Chassis of a 31 g indoor toy quadcopter. Datum: ground under the centre, y forward, z up, mm. Angles: front right rotor; others mirror it.

- Motors: 6 × 15 cans at (±26.75, ±26.25), z 4.5 to 19.5, 0.12 N thrust each; two 0.6 leads from each base to the board's sides. 32 propellers above.
- Feet: 7.8 pads, tops at z 1.2.
- Guard frame: seats at z 24; per rotor, 3 × 0.75 hooks at radius 16.4 (39°, −63.5°), barbs at z 14.8, and a 2.9 screw boss at radius 16.8 (141.5°), ending at z 17.
- Cover bosses: 3.4 diameter, ending at z 22, at (±22.5, 0), (0, 26.2), (0, −31.5).
- Board: underside z 22; screws at (6.8, −11), (0, 15). Under it, a 6.4 × 3.8 cell socket at (0, 20.5), down to z 16.5, and lights at (±5.8, 21.2), (±1.5, −20.4).
- Cell: 17 × 27 × 7 at y −1, loaded from below, leads forward; on top a 2 foam pad, squeezed to 1.4.
- Door: meets z 8.6; hinge axis x 12.4, z 9.7; 1.7 screw at (−11.8, −1).
- Drop: 1 m, 0.3 J.
- 300,000 a year.

One moulding has to hold motors, board and cell in line and survive falls, so I take PP for its toughness and low mass. It parts at the top of the floor.

- The motors hang in cups that are also the legs. Three crush ribs at 5.8 grip each can, and a lip above it takes the thrust.
- Struts stand in the airflow, so they are 0.9 wide but 5.5 deep at the cup and 3 at the hoop.
- A wider arm hides the leads in a 1.3 channel. Windows in its roof let the mould form the lips that retain them.
- Slotted tabs on the hoop take the guard's hooks.
- Towers with 3.6 sockets locate the cover bosses, so the screws only clamp.
- The bay is a smooth pocket, 18 × 28, with 0.5 round the cell and one notch for its leads.
- The hinge bar spans two lugs, and a window through the floor forms its top.

The model, in CadQuery:

```python
"""Lower frame."""

import math
import cadquery as cq

PITCH_X, PITCH_Y = 53.5, 52.5
ROTOR_X, ROTOR_Y = PITCH_X / 2, PITCH_Y / 2
CAGE_ANGLE, STRUT_SPREAD, ARM_ANGLE = 39, 102.5, 236
HOOK_ANGLES = (CAGE_ANGLE, CAGE_ANGLE - STRUT_SPREAD)
EYE_ANGLE = CAGE_ANGLE + STRUT_SPREAD
WALL = 0.9
TUB_T = 1
DRAFT, DUCT_DRAFT = 0.6, 0.9
SLOPE = math.tan(math.radians(DRAFT))
BOARD_SCREW_L = 4
SCREW_HEAD_D = 2.7
PILOT_D, CLEAR_D, BOSS_D, COVER_BOSS_D, LEAD_IN, FIT_PLAY = 1.1, 1.6, 2.8, 3.4, 0.3, 0.1
BODY_SCREWS = {"right": (22.5, 0), "left": (-22.5, 0), "nose": (0, 26.2), "tail": (0, -31.5)}
FLOOR_Z = 18
RING_Z = 24
UNDER_Z = FLOOR_Z - TUB_T
TAB_Z = 15  # underside of the tabs and eyes on which the struts end
BODY_X, NOSE_Y, TAIL_Y, TAIL_X = 28.1, 30.8, -37, 7.8
BODY_SIDE = [(12, NOSE_Y), (BODY_X, 12), (BODY_X, -12), (9.5, -29), (TAIL_X, TAIL_Y)]
RING_R = 19.1
DUCT_R = 17.6
HOOK_R = 16.4
HOOK_T = 0.75
HOOK_BARB = 0.45
EYE_R = 16.8
EYE_T = 2
EYE_Z = TAB_Z + EYE_T
HOOP_IN_R, HOOP_OUT_R = 17.1, 18.3
HOOP_H, STRUT_ROOT_H, ARM_H, CHANNEL_W, LIP_T = 1.5, 5.5, 3.1, 1.3, 0.7
HOOP_ARC, LINK_ARC = (-82, 155), (-100, 175)
STRUT_W, TAB_R, TAB_SWEEP, SLOT_W, EYE_D = 0.9, 15.6, 19, 3.4, 3
CUP_D = 8.5
CUP_TOP_Z, CUP_PRESS, CRUSH_D, CRUSH_PRESS, THRUST_LIP_D = 20.4, 0.06, 0.5, 0.2, 4.4
LEG_D, VENT_W, VENT_Z = 8.1, 3.2, 13
ARM_W, ARM_END_R = 2.7, 18.6
CLIPS_R, CLIP_WINDOW, LIP_L, LIP_GAP = (7.6, 13.7), 2.5, 1.4, 0.35
TOWER_D, TOWER_Z, TOWER_BORE, TOWER_SEAT_T, TOWER_RIM_H = 5.2, 22, 3.1, 1.4, 1
LIGHT_W, NOSE_LIGHT_Z, TAIL_LIGHT_Z = 11, 19.5, 21.5
AIR_WINDOW, AIR_PITCH = (10, 8), 13
TAIL_VENTS, TAIL_VENT, TAIL_VENT_Y, LEAD_WINDOW, LEAD_WINDOW_X = 3, (2, 5.5), -25.6, (2.6, 14), 18.4
MOTOR_D = 6
MOTOR_L = 15
MOTOR_Z = 4.5
CAN_TOP_Z = MOTOR_Z + MOTOR_L
FOOT_H = 1.2
CELL_W, CELL_L, CELL_T, CELL_Y, CELL_PLAY = 17, 27, 7, -1, 0.5
FOAM_T = 2
FOAM_SQUEEZE = 0.6
BAY_X, BAY_L, BAY_Z, BAY_CORNER = CELL_W / 2 + CELL_PLAY, CELL_L + 2 * CELL_PLAY, UNDER_Z - CELL_T - FOAM_T + FOAM_SQUEEZE, 0.6
CELL_LEAD_X = -5.4
CELL_LEAD_NOTCH = (3.6, 2.8)
DOOR_T = 1
DOOR_Z = BAY_Z - DOOR_T
HINGE_X, HINGE_Z, BAR_D, BAR_L, LUG_T, LUG_R = 12.4, 9.7, 2, 12, 1.2, 1.3
DOOR_SCREW = (-11.8, CELL_Y)
DOOR_BOSS_D = 4
DOOR_PILOT_D = 1.35
DOOR_POCKET_D = 2.2
CAPTIVE_NECK_L = 4.6
BOARD_Z = 22
BOARD_POST_X, BOARD_POST_Y, POST_FOOT_D = 6.8, 11, 3
BOARD_SCREWS = [(BOARD_POST_X, -BOARD_POST_Y), (0, 15)]
BOARD_RESTS = [(-BOARD_POST_X, -BOARD_POST_Y), (-BOARD_POST_X, BOARD_POST_Y), (BOARD_POST_X, BOARD_POST_Y)]
CELL_SOCKET = (0, 20.5)
CELL_SOCKET_BODY = (6.4, 3.8, 5.5)
FRONT_LIGHTS, FRONT_WINDOW, REAR_LIGHTS, REAR_WINDOW = (5.8, 21.2), (2.2, 2.6), (1.5, -20.4), (5.4, 2.6)
LOW = (True, True, False)


def tan(degrees):
    return math.tan(math.radians(degrees))


def polar(radius, degrees):
    return radius * math.cos(math.radians(degrees)), radius * math.sin(math.radians(degrees))


def level(z):
    return cq.Workplane("XY", origin=(0, 0, z))


def spun(solid, degrees):
    """A solid turned about the z axis."""
    return solid.rotate((0, 0, 0), (0, 0, 1), degrees)


def placed(solid, points):
    """Copies of a solid, one moved to each point."""
    return cq.Workplane().newObject([solid.val().translate(cq.Vector(*point)) for point in points])


def turned(profile, middle=0, sweep=360):
    """A solid of revolution from (radius, z) corners, or its sector about the angle middle."""
    solid = cq.Workplane("XZ").polyline(profile).close().revolve(sweep, (0, 0, 0), (0, 1, 0))
    return spun(solid, middle - sweep / 2)


def sector(r0, r1, z0, z1, start, end):
    return turned([(r0, z0), (r1, z0), (r1, z1), (r0, z1)], (start + end) / 2, end - start)


def prism(plane, corners, width, origin=(0, 0, 0)):
    """A polygon drawn out by width, half to each side of its plane."""
    return cq.Workplane(plane, origin=origin).workplane(offset=-width / 2).polyline(corners).close().extrude(width)


def drafted(plan, z0, z1, lean=DRAFT):
    """A plan at z0, drawn up or down to z1 and narrowing by lean degrees."""
    solid = plan.extrude(abs(z1 - z0), taper=lean)
    return (solid if z1 > z0 else solid.mirror("XY")).translate((0, 0, z0))


def at_rotors(solid):
    """What is built about the front right rotor's axis, at all four rotors."""
    right = solid.translate((ROTOR_X, ROTOR_Y, 0))
    return right.mirror("YZ", union=True).mirror("XZ", union=True)


def ducts(radius, z0, z1, lean):
    """The four air ways: that radius at z0, opening by lean degrees toward z1."""
    return at_rotors(turned([(0, z0), (radius, z0), (radius + abs(z1 - z0) * tan(lean), z1), (0, z1)], 45 + 180))


def body_plan(inset=0):
    plan = cq.Workplane().polyline([*reversed(BODY_SIDE), *[(-x, y) for x, y in BODY_SIDE]]).close()
    return plan.offset2D(-inset, "intersection") if inset else plan


def rounded(centres, width, length, corner):
    """Rectangles with round corners."""
    return cq.Workplane().pushPoints(centres).rect(width - 2 * corner, length - 2 * corner).offset2D(corner)


def pilot(depth):
    """The cored hole for a screw that enters at z = 0 and goes up, with its lead-in."""
    wall = [(PILOT_D / 2 + (BOARD_SCREW_L / 2 - z) * SLOPE, z) for z in (LEAD_IN, depth)]
    return turned([(0, 0), ((PILOT_D + LEAD_IN) / 2, 0), *wall, (0, depth)])


def rib(width, top_z, height, length=RING_R):
    """A drafted rib that hangs from top_z and runs along x from the z axis, by default out past the hoop."""
    half, foot = width / 2, width / 2 - height * SLOPE
    corners = [(-foot, top_z - height), (foot, top_z - height), (half, top_z), (-half, top_z)]
    return prism("YZ", corners, length, (length / 2, 0, 0))


def bore_radius(z):
    """A cup's drafted bore, which is snug at the can's top and opens toward the foot."""
    return (MOTOR_D - CUP_PRESS) / 2 + (CAN_TOP_Z - z) * SLOPE


def motor_bore():
    """The can is pressed up through the leg between three crush ribs, and stops under a lip that takes the thrust."""
    wall = [(bore_radius(z), z) for z in (FOOT_H + LEAD_IN, CAN_TOP_Z)]
    crush = turned([(0, MOTOR_Z), (0.1, MOTOR_Z), (CRUSH_D / 2, MOTOR_Z + 0.6), (CRUSH_D / 2, CAN_TOP_Z), (0, CAN_TOP_Z)], 180)
    crush = crush.translate(((MOTOR_D - CRUSH_PRESS + CRUSH_D) / 2, 0, 0))
    bore = turned([(0, FOOT_H), (wall[0][0] + 0.2, FOOT_H), *wall, (THRUST_LIP_D / 2 + 0.2, CAN_TOP_Z), (THRUST_LIP_D / 2, CUP_TOP_Z), (0, CUP_TOP_Z)], ARM_ANGLE + 180)
    for turn in (0, 120, 240):
        bore = bore.cut(spun(crush, ARM_ANGLE + 180 + turn))
    return bore


def vent(play=0):
    """The slot in a leg for leads and cooling air, along x."""
    half = VENT_W / 2 - play
    return prism("YZ", [(-half - 0.2, 0), (half + 0.2, 0), (half, VENT_Z), (-half, VENT_Z)], CUP_D, (CUP_D / 2, 0, 0))


def eye_seat():
    """The notch over an eye that locates the guard frame's screw boss, along x."""
    half = BOSS_D / 2 + 0.05 + FIT_PLAY
    side = [(-half, EYE_Z), (half, EYE_Z), (half + LEAD_IN, FLOOR_Z), (-half - LEAD_IN, FLOOR_Z)]
    return prism("YZ", side, 2 * BOSS_D, (EYE_R - half + BOSS_D, 0, 0))


def clip_windows(z):
    """The windows in an arm's roof, down to z, through which its lips are moulded."""
    return level(z).pushPoints([(r, 0) for r in CLIPS_R]).box(CLIP_WINDOW, CHANNEL_W, FLOOR_Z - z, centered=LOW)


def hoop():
    """The lower hoop, with a slotted tab for each hook. It is as deep as the struts where they end on it, and from there to the body."""
    half_slot, half_tab = math.degrees(SLOT_W / HOOK_R) / 2, TAB_SWEEP / 2
    ring = sector(TAB_R, HOOP_OUT_R, TAB_Z, FLOOR_Z, *LINK_ARC)
    for arc in ((LINK_ARC[0] - 1, HOOP_ARC[0]), (HOOP_ARC[1], LINK_ARC[1] + 1)):
        ring = ring.union(sector(HOOP_IN_R, DUCT_R + WALL, TAB_Z, FLOOR_Z, *arc))
        ring = ring.cut(sector(CUP_D, DUCT_R, VENT_Z, RING_Z, *arc))
    outer, side = HOOK_ANGLES
    for arc in ((LINK_ARC[0], side - half_tab), (side + half_tab, outer - half_tab), (outer + half_tab, LINK_ARC[1])):
        ring = ring.cut(sector(CUP_D, HOOP_IN_R, VENT_Z, RING_Z, *arc))
    for arc in ((side + TAB_SWEEP, outer - half_tab - 2), (outer + half_tab + 2, EYE_ANGLE - TAB_SWEEP)):
        ring = ring.cut(sector(CUP_D, RING_R, VENT_Z, FLOOR_Z - HOOP_H, *arc))
    for angle in HOOK_ANGLES:
        ring = ring.cut(sector(HOOK_R - 0.05, HOOK_R + HOOK_T + HOOK_BARB, VENT_Z, RING_Z, angle - half_slot, angle + half_slot))
    return ring


def motor_mount():
    """Cup, struts, wire arm and lower hoop about one rotor."""
    arm_z, cup_r = FLOOR_Z - ARM_H, CUP_D / 2
    lips = [(r, side * (LIP_GAP + CHANNEL_W) / 4) for r in CLIPS_R for side in (1, -1)]
    arm = (
        rib(ARM_W, FLOOR_Z, ARM_H, ARM_END_R)
        .cut(level(UNDER_Z - ARM_H).box(2 * ARM_END_R, CHANNEL_W, ARM_H, centered=LOW))
        .cut(clip_windows(UNDER_Z))
        .union(level(arm_z).pushPoints(lips).box(LIP_L, (CHANNEL_W - LIP_GAP) / 2, LIP_T, centered=LOW))
    )

    mount = (
        turned([(0, FOOT_H), (LEG_D / 2, FOOT_H), (cup_r, FLOOR_Z), (cup_r - 0.05, CUP_TOP_Z - 2 * LEAD_IN), (cup_r - 2 * LEAD_IN, CUP_TOP_Z), (0, CUP_TOP_Z)])
        .cut(spun(vent(), ARM_ANGLE))
        .union(spun(arm, ARM_ANGLE))
    )
    for angle, end in (*[(a, TAB_R + 0.2) for a in HOOK_ANGLES], (EYE_ANGLE, EYE_R - CLEAR_D / 2 - 0.2)):
        side = [(LEG_D / 2, FLOOR_Z - STRUT_ROOT_H), (end, TAB_Z), (end, FLOOR_Z), (LEG_D / 2, FLOOR_Z)]
        strut = prism("XZ", side, 2 * STRUT_W).intersect(rib(STRUT_W, FLOOR_Z, STRUT_ROOT_H))
        mount = mount.union(spun(strut, angle))
    mount = mount.cut(motor_bore()).union(hoop())
    # Eye for the guard frame's screw
    eye = cq.Workplane("XY", origin=(*polar(EYE_R, EYE_ANGLE), TAB_Z))
    return (
        mount.cut(eye.circle(SCREW_HEAD_D / 2 + 0.3).extrude(-HOOP_H))
        .union(eye.circle(EYE_D / 2 - 0.05).extrude(EYE_T))
        .cut(eye.circle(CLEAR_D / 2).extrude(EYE_T))
        .cut(spun(eye_seat(), EYE_ANGLE))
    )


def tub(inset, *levels):
    """The body between the ducts; it is widest at the first level."""
    return drafted(body_plan(inset), *levels).cut(ducts(DUCT_R + inset, *levels, DUCT_DRAFT))


def bay_plan(grow=0):
    return rounded([(0, CELL_Y)], 2 * (BAY_X + grow), BAY_L + 2 * grow, BAY_CORNER + grow)


def hinge_window():
    """The way through the floor and between the lugs by which the top of the hinge bar is moulded."""
    sections = []
    for z in (HINGE_Z, FLOOR_Z):
        grow = (z - HINGE_Z) * SLOPE
        start = BAY_X + TUB_T + (HINGE_Z - BAY_Z) * SLOPE - grow
        width = HINGE_X + LUG_R + LEAD_IN - BAY_X - TUB_T + 4 * grow
        sections.append(level(z).center(start + width / 2, CELL_Y).rect(width, BAR_L + 2 * grow).val())
    return cq.Workplane(obj=cq.Solid.makeLoft(sections))


def hinge_lugs():
    """Two ribs on the bay's right wall, which carry the door's bar."""
    wall_x, foot_z = BAY_X + TUB_T / 2, HINGE_Z - LUG_R
    section = (
        cq.Workplane("XZ", origin=(0, CELL_Y + BAR_L, 0))
        .moveTo(wall_x, HINGE_Z - BAR_D / 2)
        .lineTo(HINGE_X - math.sqrt(LUG_R**2 - (BAR_D / 2) ** 2), HINGE_Z - BAR_D / 2)
        .threePointArc((HINGE_X, foot_z), (HINGE_X + LUG_R, HINGE_Z))
        .lineTo(HINGE_X + LUG_R + 0.1, UNDER_Z)
        .lineTo(wall_x, UNDER_Z)
        .close()
        .extrude(2 * BAR_L)
    )
    inner, outer, grow = BAR_L / 2, BAR_L / 2 + LUG_T, (UNDER_Z - foot_z) * SLOPE
    sides = [(inner + 0.02, foot_z), (outer, foot_z), (outer + grow, UNDER_Z), (inner, UNDER_Z), (inner, HINGE_Z)]
    back, front = [section.intersect(prism("YZ", [(CELL_Y + way * y, z) for y, z in sides], 4 * HINGE_X)) for way in (1, -1)]
    return back.union(front)


def make_lower_frame():
    bay_h = UNDER_Z - BAY_Z
    # Tub and floor
    frame = tub(0, FLOOR_Z, RING_Z).cut(tub(TUB_T + (RING_Z - FLOOR_Z) * SLOPE, RING_Z, FLOOR_Z))
    floor = drafted(body_plan(), UNDER_Z, FLOOR_Z, 0)
    frame = frame.union(floor.cut(ducts(DUCT_R, UNDER_Z, FLOOR_Z, 0)))
    # Openings for the lights at nose and tail
    for y, z in ((NOSE_Y, NOSE_LIGHT_Z), (TAIL_Y, TAIL_LIGHT_Z)):
        notch = [(-LIGHT_W / 2, z), (LIGHT_W / 2, z), (LIGHT_W / 2 + 0.4, RING_Z + 1), (-LIGHT_W / 2 - 0.4, RING_Z + 1)]
        frame = frame.cut(prism("XZ", notch, 3, (0, y, 0)))
    # Battery bay: a smooth pocket, its walls closed but for a notch through which the cell's leads pass
    frame = frame.union(drafted(bay_plan(TUB_T + bay_h * SLOPE), UNDER_Z, BAY_Z))
    frame = frame.cut(drafted(bay_plan(), BAY_Z, UNDER_Z))
    half, high = CELL_LEAD_NOTCH[0] / 2, CELL_LEAD_NOTCH[1]
    notch = [(-half - LEAD_IN, 0), (half + LEAD_IN, 0), (half, high), (-half, high)]
    frame = frame.cut(prism("XZ", notch, 3 * TUB_T, (CELL_LEAD_X, CELL_Y + BAY_L / 2, BAY_Z)))
    # The door's hinge bar on the right. On the left its screw's boss, with a pocket in which the loosened thread hangs
    frame = frame.union(hinge_lugs()).cut(hinge_window())
    bar_l = BAR_L + LUG_T
    frame = frame.union(cq.Workplane("XZ", origin=(HINGE_X, CELL_Y + bar_l / 2, HINGE_Z)).circle(BAR_D / 2).extrude(bar_l))
    pocket_z = DOOR_Z + CAPTIVE_NECK_L
    boss = turned([(0, BAY_Z), (DOOR_BOSS_D / 2 - 0.1, BAY_Z), (DOOR_BOSS_D / 2, UNDER_Z), (0, UNDER_Z)])
    pocket = turned([(0, BAY_Z), (DOOR_POCKET_D / 2 + 0.1, BAY_Z), (DOOR_POCKET_D / 2, pocket_z - LEAD_IN), (DOOR_PILOT_D / 2 + 0.02, pocket_z),
                     (DOOR_PILOT_D / 2 - 0.03, UNDER_Z), (0, UNDER_Z)])
    frame = frame.union(placed(boss, [DOOR_SCREW])).cut(placed(pocket, [DOOR_SCREW]))
    # Towers for the body screws, with sockets that locate the covers' bosses
    rim_z, socket_r = TOWER_Z + TOWER_RIM_H, COVER_BOSS_D / 2 + FIT_PLAY
    tower = turned([(0, FLOOR_Z), (TOWER_D / 2 + 0.06, FLOOR_Z), (TOWER_D / 2, rim_z), (0, rim_z)])
    bore = turned([(0, UNDER_Z), (TOWER_BORE / 2 + 0.1, UNDER_Z), (TOWER_BORE / 2, TOWER_Z - TOWER_SEAT_T), (CLEAR_D / 2, TOWER_Z - TOWER_SEAT_T),
                   (CLEAR_D / 2, TOWER_Z), (socket_r, TOWER_Z), (socket_r, rim_z - LEAD_IN), (socket_r + LEAD_IN, rim_z), (0, rim_z)])
    frame = frame.union(placed(tower, BODY_SCREWS.values())).cut(placed(bore, BODY_SCREWS.values()))
    # Posts under the board, and the windows for the motor leads, the cell socket, the lights and air
    post = turned([(0, FLOOR_Z), (POST_FOOT_D / 2, FLOOR_Z), (BOSS_D / 2, BOARD_Z), (0, BOARD_Z)])
    screw = pilot(BOARD_Z - FLOOR_Z).rotate((0, 0, 0), (1, 0, 0), 180).translate((0, 0, BOARD_Z))
    rest = turned([(0, FLOOR_Z), (WALL + 0.1, FLOOR_Z), (WALL, BOARD_Z), (0, BOARD_Z)])
    frame = frame.union(placed(post, BOARD_SCREWS)).cut(placed(screw, BOARD_SCREWS)).union(placed(rest, BOARD_RESTS))
    vent_pitch = TAIL_VENT[0] + 1.4
    for centres, size, corner in (
        ([CELL_SOCKET], [size + 2 * LEAD_IN for size in CELL_SOCKET_BODY[:2]], 0.4),
        ([(way * FRONT_LIGHTS[0], FRONT_LIGHTS[1]) for way in (1, -1)], FRONT_WINDOW, 0.8),
        ([(0, REAR_LIGHTS[1])], REAR_WINDOW, 0.8),
        ([(0, CELL_Y + way * AIR_PITCH / 2) for way in (1, -1)], AIR_WINDOW, 1.5),
        ([((i - (TAIL_VENTS - 1) / 2) * vent_pitch, TAIL_VENT_Y) for i in range(TAIL_VENTS)], TAIL_VENT, 0.6),
        ([(way * LEAD_WINDOW_X, 0) for way in (1, -1)], LEAD_WINDOW, 0.6),
    ):
        frame = frame.cut(drafted(rounded(centres, *size, corner), UNDER_Z, FLOOR_Z, 0))
    return frame.union(at_rotors(motor_mount()))


result = make_lower_frame()
```
